This gasket seals the door of a laboratory vacuum oven. A light hand clamp starts the seal; then the atmosphere presses the door home.

Sizes are from the door's centre and its metal inner face.

- Door side: a groove 17 mm wide and 6.5 mm deep, on a 315 mm square with 10 mm corner radius.
- Chamber side: a bare steel rim, 318 mm square outside, 3 mm wide, ground flat, with 8 mm outside corners.
- Clamped, the rim stands 2 mm from the door's metal. Vacuum draws the door in by an estimated 1.2 mm more; metal must not touch metal.
- Force: 2.4 kN from the clamp, 10 kN under vacuum.
- The door may hang slightly off centre.
- Up to 200 °C, with air, nitrogen and water vapour.
- A technician changes it by hand, without adhesive.
- Quantity: 400 a year.

Two very different forces act on one seal: about 2,400 / 1,260 = 1.9 N/mm from the clamp, then 10,000 / 1,260 = 8 N/mm from the atmosphere. An E section answers both.

Its two outer legs make it 17.5 mm wide in the 17 mm groove, so it grips by 0.25 mm a side and pulls out by hand. Between them a 9 mm pad hangs on webs 1.2 mm thick, 1.3 mm above the groove's floor. The clamp mainly bends these webs, which takes less force than squashing solid rubber. Then the pad lands on the floor and carries the vacuum load in compression.

The pad is 3 mm wider than the rim on each side, which covers a door slightly off centre and the rim's tighter corners.

Height is 10 mm, or 3.5 mm proud. After 1.5 mm of clamping and 1.2 mm of vacuum draw, 0.8 mm remains between the metal faces.

Silicone of 70 Shore A, post-cured, stands the heat. Compression moulding makes the loop without a joint.

CAD program (CadQuery, mm):

```python
"""Door gasket. Two legs grip in the groove. The pad between them hangs on thin webs, so that it follows the rim
under a light clamp; then it lands on the groove's floor and bears the vacuum.
The origin is on the door's centre line at the groove's floor, 6.5 mm below the door's metal inner face; z points to the rim."""

import cadquery as cq

CHAMBER = 318
WALL = 3
GASKET_W = 17.5
GASKET_H = 10
GASKET_PAD, GASKET_SLOT, GASKET_WEB, GASKET_LIFT = 9, 2, 1.2, 1.3
SEAL_LINE, SEAL_LINE_R = CHAMBER - WALL, 10


def square(size, r, z0, z1):
    return (
        cq.Workplane("XY", origin=(0, 0, z0))
        .rect(size, size)
        .extrude(z1 - z0)
        .edges("|Z")
        .fillet(r)
    )


def seal_loop(w, z0, z1):
    outer = square(SEAL_LINE + w, SEAL_LINE_R + w / 2, z0, z1)
    inner = square(SEAL_LINE - w, SEAL_LINE_R - w / 2, z0, z1)
    return outer.cut(inner)


result = (
    seal_loop(GASKET_W, 0, GASKET_H)
    .cut(seal_loop(GASKET_PAD + 2 * GASKET_SLOT, 0, GASKET_H - GASKET_WEB))
    .union(seal_loop(GASKET_PAD, GASKET_LIFT, GASKET_H))
    .edges("not(|Z or >Z)")
    .fillet(0.7)
)
```
